Please design the link that lets a robot vacuum's brush head float. Datum: the pivot pin's centre, y forward, z up.

- The 8 mm pivot pin crosses between two hanger legs whose inner faces are 81 mm apart. A second 8 mm pin, 28 mm ahead at the same height, must limit the swing to 6 degrees up and 1 degree down.
- The hanger's cross wall stands 17 mm behind the pivot.
- The head offers four screw bosses for 3.5 mm tapping screws, their tops at z 14, at (±70, 104) and (±70, 136).
- A 42 mm hose rises at (105, 120).

If one end of the head catches, 178 mm off centre and 50 mm below the pivot, the drives push with up to 190 N. Dry indoor use; 4,000 a year.

The link needs two upright cheeks for the pins and one level face for the bosses, which is a folded channel that widens into a T. I cut it from 3 mm galvanised S250GD sheet and bend both legs down; the zinc is enough indoors.

The legs are 80 mm apart outside, which leaves 0.5 mm on each side in the hanger. Each has a round pivot hole and a curved slot 8.4 mm wide at 28 mm radius. The slot's ends meet the second pin at 6 degrees up and 1 down, so no separate stop is needed.

A catch at the head's end twists the yoke with 190 N × 178 mm = 34 N m. The neck ahead of the legs is 66 mm wide: 3 × 66²/6 = 2,180 mm³, so it sees 16 MPa from the twist. The more heavily loaded pivot hole takes 34 N m / 77 mm + 95 N = 535 N, or 22 MPa of bearing pressure. The T stops at x 78, clear of the hose.

The sheet's thickness and grade come from the same catch, which pushes 65 mm below the plate. Once the slot's end holds the head from dipping, 190 N × 65 mm = 12.4 N m bends the neck across its thickness. On a 2 mm neck, with 66 × 2²/6 = 44 mm³, that would be 280 MPa, about 300 MPa with the twist, and soft galvanised sheet can yield at 140 MPa. At 3 mm, 66 × 3²/6 = 99 mm³ brings it down to 125 MPa, about 140 MPa with the twist. Soft sheet would have nothing in hand even then; S250GD has a yield strength of 250 MPa.

The model, in build123d:

```python
"""Brush yoke. The pivot pin's centre lies at y 14, z 64."""

import math
from build123d import *

X, Y, Z = Axis.X, Axis.Y, Axis.Z
CUT = Mode.SUBTRACT
APART = Mode.PRIVATE


def tan(degrees):
    return math.tan(math.radians(degrees))


def both(points):
    """Points of the right side, followed by their mirror images."""
    return [*points, *((-p[0], *p[1:]) for p in points[::-1] if p[0])]


def rect(u0, u1, v0, v1, r=0):
    return [(u0, v0, r), (u1, v0, r), (u1, v1, r), (u0, v1, r)]


def about(centre, w, h, r=0):
    return rect(centre[0] - w / 2, centre[0] + w / 2, centre[1] - h / 2, centre[1] + h / 2, r)


def grid(centre, w, h):
    return [p[:2] for p in about(centre, w, h)]


MID = (0, 0)
PLATE = 3  # galvanised S250GD sheet, bent with an inside radius of one thickness
TAPPING_CLEAR = 4
PIN_D = 8
PIN_HOLE = 8.25
BRUSH_Y = 134
HOOD_TOP = 78
YOKE_HALF, YOKE_PINS, HEAD_DROOP, HEAD_LIFT = 40, [(14, 64), (42, 64)], 1, 6
YOKE_SCREWS = grid((0, BRUSH_Y), 140, 32)


def level(on, at):
    """A sketch plane. Across X it has the coordinates (y, z), across Y (x, z), across Z (x, y)."""
    if isinstance(on, Plane):
        return on.offset(at)
    return Plane.YZ.offset(at) if on is X else Plane.XZ.offset(-at) if on is Y else Plane.XY.offset(at)


def corners_of(points):
    """For each corner of a polygon, counter-clockwise: its place, its radius, the ways in and out, half its turn, and the way inward."""
    places = [Vector(*p[:2]) for p in points]
    if sum(a.cross(b).Z for a, b in zip(places, places[1:] + places[:1])) < 0:
        points, places = points[::-1], places[::-1]
    for k, corner in enumerate(places):
        a, b = (corner - places[k - 1]).normalized(), (places[(k + 1) % len(places)] - corner).normalized()
        yield corner, sum(points[k][2:]), a, b, math.atan2(a.cross(b).Z, a.dot(b)) / 2, Vector(-(a + b).Y, (a + b).X).normalized()


def set_in(points, inset):
    """The corners of a polygon that runs inside this one."""
    return [(*tuple(corner + inward * inset / math.cos(half))[:2], r and max(r - inset * math.copysign(1, half), 0.3)) for corner, r, _, _, half, inward in corners_of(points)]


def sketch(points, inset=0):
    """A polygon of corners (u, v) or (u, v, radius), set in by inset."""
    turns = []
    for corner, r, a, b, half, inward in corners_of(set_in(points, inset)):
        r = math.copysign(r, half)
        turns.append([corner - a * r * math.tan(half), corner + inward * r * (1 / math.cos(half) - 1), corner + b * r * math.tan(half)] if r else [corner])
    edges = []
    for here, following in zip(turns, turns[1:] + turns[:1]):
        if len(here) == 3:
            edges.append(Edge.make_three_point_arc(*here))
        if (following[0] - here[-1]).length > 1e-6:
            edges.append(Edge.make_line(here[-1], following[0]))
    return Face(Wire(edges))


def disc(d, centre=MID):
    return Pos(*centre) * Face(Wire.make_circle(d / 2))


def pad(on, points, start, end, draft=0, inset=0, mode=Mode.ADD):
    """Extrudes a polygon from start to end; it narrows on the way by the draft."""
    first, last = level(on, start), level(on, end)
    if draft:
        return loft([first * sketch(points, inset), last * sketch(points, inset + abs(end - start) * tan(draft))], ruled=True, mode=mode)
    return extrude(first * sketch(points, inset), abs(end - start), dir=last.origin - first.origin, mode=mode)


def pegs(on, d, centres, start, end, draft=0, mode=Mode.ADD):
    """A pattern of round bosses from start to end."""
    first, length = level(on, start), abs(end - start)
    way = level(on, end).origin - first.origin
    planes = [Plane(first.from_local_coords(tuple(c[:2])), z_dir=way) for c in centres]
    if draft:
        cones = [Solid.make_cone(d / 2, d / 2 - length * tan(draft), length, p) for p in planes]
        return Part() + cones if mode is APART else add(cones, mode=mode)
    return extrude([p * disc(d) for p in planes], length, dir=way, mode=mode)


def holes(on, d, centres, start, end, draft=0):
    pegs(on, d, centres, start, end, draft, CUT)


def folded(on, line, start, end, t=PLATE):
    """Extrudes the section of a bent sheet, given by the corners of its middle line."""
    p = [Vector(*q) for q in line]
    ways = [(b - a).normalized() for a, b in zip(p, p[1:])]
    faces = {1: [], -1: []}
    for corner, a, b in zip(p, ways[:1] + ways, ways + ways[-1:]):
        mitre, turn = Vector(-(a + b).Y, (a + b).X) / (1 + a.dot(b)), a.cross(b).Z
        for side, face in faces.items():
            q = corner + mitre * side * t / 2
            face.append((q.X, q.Y, 0 if abs(turn) < 1e-9 else t if turn * side > 0 else 2 * t))
    pad(on, faces[1] + faces[-1][::-1], start, end)


def arc_slot(on, centre, r, angles, w, start, end):
    with BuildSketch(level(on, start), mode=APART) as outline:
        with BuildLine(mode=APART):
            arc = CenterArc(centre, r, angles[0], angles[1] - angles[0])
        SlotArc(arc, w)
    extrude(outline.sketch, abs(end - start), dir=level(on, end).origin - level(on, start).origin, mode=CUT)


leg, web = YOKE_HALF - PLATE / 2, HOOD_TOP + PLATE / 2
reach = YOKE_PINS[1][0] - YOKE_PINS[0][0]
with BuildPart() as part:
    folded(Y, both([(leg, 52), (leg, web)]), 3, 100)
    pad(Z, both([(33, 90), (33, BRUSH_Y - 24, 5), (78, BRUSH_Y - 24, 5), (78, BRUSH_Y + 24, 5)]), HOOD_TOP, HOOD_TOP + PLATE)
    holes(X, PIN_HOLE, YOKE_PINS[:1], -50, 50)
    arc_slot(X, YOKE_PINS[0], reach, (0.4 - HEAD_LIFT, HEAD_DROOP - 0.4), PIN_D + 0.4, -50, 50)
    holes(Z, TAPPING_CLEAR + 0.2, YOKE_SCREWS, HOOD_TOP, HOOD_TOP + PLATE)

result = part.part
```
